When a toy quadcopter's propeller is taken off, its shaft must not drop into the housing. A small stop on the shaft, above the upper bearing, prevents that.

- Shaft: hardened steel, ground to 1.47 mm, smooth where the stop sits, up to 7,000 rpm. The stop is fitted over its upper end, which has a flat 0.3 mm deep and a notch 0.4 mm deep for the propeller.
- Bearing: bronze bush, 3 mm across, flush with the end of a nylon tube.
- The shaft needs about 0.3 mm of end float.
- The propeller's stem begins 3.2 mm above the bearing.
- A cover with a 4.8 mm hole is later lowered over the shaft and must pass the stop.
- It carries about a gram of shaft and wheel, plus a light push when a propeller is fitted.
- Needed: 400,000 a year, fitted by a hand press.

A clip would need a groove in a hardened shaft, and a set screw would unbalance it. A plain ring pressed on the smooth steel needs neither. Acetal keeps its spring and slides on bronze, and injection moulding suits such a small ring in this number.

The ring is 2.6 mm long. With 0.3 mm of float below it, set by a shim while pressing, it still ends 0.3 mm short of the propeller's stem. At 3.4 mm across it leaves 0.7 mm all round in the cover's hole.

Its lowest 0.5 mm narrows to 2.6 mm, so it can touch only the 3 mm bush and not the nylon round it. The bore is 1.42 ±0.035 mm, which leaves 0.015 to 0.085 mm of grip on the shaft. A lead-in at the narrow end starts it straight.

The model, in CadQuery:

```python
"""Collar. Its narrow end faces down and lies at z = 0, which is 0.3 mm above the bearing."""

import math
import cadquery as cq

BUSH_BORE = 1.5
SHAFT_D = BUSH_BORE - 0.03  # hardened and ground; it runs in the bushes
COLLAR_D = 3.4
COLLAR_L = 2.6
COLLAR_STEP = 0.5
COLLAR_GRIP = 0.05


def slope(degrees):
    return math.tan(math.radians(degrees))


def post(d, root, end, draft=0.6):
    """A round boss or core pin on the z axis, d across at its end and wider toward its root."""
    length = abs(end - root)
    cone = cq.Solid.makeCone(
        d / 2 + length * slope(draft),
        d / 2,
        length,
        pnt=cq.Vector(0, 0, root),
        dir=cq.Vector(0, 0, end - root),
    )
    return cq.Workplane(obj=cone)


def make_collar():
    return (
        post(COLLAR_D, COLLAR_STEP, COLLAR_L)
        .union(post(2.6, COLLAR_STEP, 0))  # bears on the bush only
        .faces(">Z")
        .workplane(origin=(0, 0, COLLAR_L))
        .hole(SHAFT_D - COLLAR_GRIP)
        .cut(post(SHAFT_D - COLLAR_GRIP, 0, 0.3, 20))
    )


result = make_collar()
```
